- Soft foot and nose at the end of a quadcopter's arm, for landings on grass and gravel and for knocks from outside. The aircraft weighs about 9 kg and has four.
- It sits between two upright plates, 25 mm apart.
- Two round spacers, 5 mm in diameter, cross that gap and carry it. Taking the lower one as datum, the upper is 21 mm further out and 57.5 mm higher. The ground is 5 mm below the lower one.
- Before its corners are rounded, the plates' front edge runs from a toe on the ground, 5.5 mm outside the lower spacer, to a nose 5.5 mm outside the upper one, then back and up to a horn 75 mm above the datum and 16.5 mm further out.
- Motor leads pass behind it, so it can't fill the whole space.
- It's slid on before the second plate is fitted.
- 2,000 a year, at a low price.

The foot has to be soft, and 2,000 a year pays for a small tool, so it's injection moulded in TPU. It lies on its side in the mould, parted at its middle, with 2° of draft each way.

The shape is a strip that follows the plates' front edge from toe to horn, about 4 mm thick between the spacers, and leaves the space behind it open for the leads. It's 24.8 mm wide, so it slides between the plates. Around each spacer it thickens to leave at least 2 mm of rubber beside the bore at the middle. The bores are 5.1 mm at the middle and widen by 1° towards each face, so the pins pull out.

Three grooves, 1.5 mm deep, run along the lower front face. They lie across the mould's opening direction, so the two halves alone can't release them. The tool also needs a slide that draws straight out from that face, and the grooves' sides have 10° of draft for it. The front is flush with the plates' edges, so on hard flat ground those edges touch as well.

CAD program (build123d, mm):

```python
"""Bumper. Centred on Z, with its grooved face toward -Y. The origin is the toe before rounding, and X runs up to the nose.
The outline and the spacers are listed as (outward, height above the ground), with the lower spacer, the brief's datum, at (33.5, 5)."""

import math
from build123d import *

DRAFT, PIN_DRAFT = 2, 1  # both ways from a parting at the middle
TAB_PLAY = 0.1  # between the bumper and each plate
TUBE = 25
TIP_PLATE_W = TUBE - 2 * TAB_PLAY
TIP_SPACERS = ((33.5, 5), (54.5, 62.5))  # toe and nose
HORN_TOP = 80
TIP_FRONT = [(50, HORN_TOP, 4), (60, 62.5, 6), (39, 0, 4)]  # horn, nose and toe, shared by side plate and bumper
BUMPER_INSIDE = [(28.5, 10, 4), (38, 10, 2), (53, 55.5, 2), (49.5, 59, 3.5), (49.5, 65.5, 3.5), (52, 69.5, 2), (48, 76.5, 2)]
BUMPER_OUTLINE = [(34, 76.5, 1), (34, HORN_TOP, 1), *TIP_FRONT, (28.5, 0, 4), *BUMPER_INSIDE]
GROOVES = ((0, 16, 59), (-7, 4, 34), (7, 4, 34))  # across, from and to along the bumper's lower face
GROOVE_W, GROOVE_DEPTH, GROOVE_DRAFT = 3.4, 1.5, 10
STANDOFF_D = 5
BUMPER_BORE = STANDOFF_D + 0.1
ON_BASE = (Align.CENTER, Align.CENTER, Align.MIN)


def rounded_outline(corners):
    """A face through (x, y, radius) corners; radius 0 leaves a corner sharp."""
    with BuildSketch(mode=Mode.PRIVATE) as outline:
        Polygon(*[corner[:2] for corner in corners], align=None)
        for x, y, radius in corners:
            if radius:
                fillet(outline.vertices().sort_by_distance((x, y, 0))[0], radius)
    face = outline.face()
    return face if face.normal_at().Z > 0 else -face


def bumper_seat():
    """The bumper's place on a side plate: its X runs up the grooved face from the toe."""
    (nose_x, nose_z, _), (toe_x, toe_z, _) = TIP_FRONT[1:]
    return Pos(toe_x, toe_z) * Rot(0, 0, math.degrees(math.atan2(nose_z - toe_z, nose_x - toe_x)))


def bumper_grooves():
    with BuildPart(mode=Mode.PRIVATE) as grooves:
        with BuildSketch(Plane.XZ):
            for across, start, end in GROOVES:
                with Locations(((start + end) / 2, across)):
                    SlotOverall(end - start, GROOVE_W)
        extrude(amount=-GROOVE_DEPTH, taper=GROOVE_DRAFT)
    return grooves.part


side_plate, half = bumper_seat().inverse(), TIP_PLATE_W / 2
with BuildPart() as bumper:
    with BuildSketch(), Locations(side_plate):
        add(rounded_outline(BUMPER_OUTLINE))
    extrude(amount=half)
    draft(bumper.faces().filter_by(Axis.Z, reverse=True), Plane.XY, DRAFT)
    with Locations(side_plate), Locations(*TIP_SPACERS):
        Cone(BUMPER_BORE / 2, BUMPER_BORE / 2 + half * math.tan(math.radians(PIN_DRAFT)), half, align=ON_BASE, mode=Mode.SUBTRACT)
    mirror(about=Plane.XY)
    add(bumper_grooves(), mode=Mode.SUBTRACT)

result = bumper.part
```
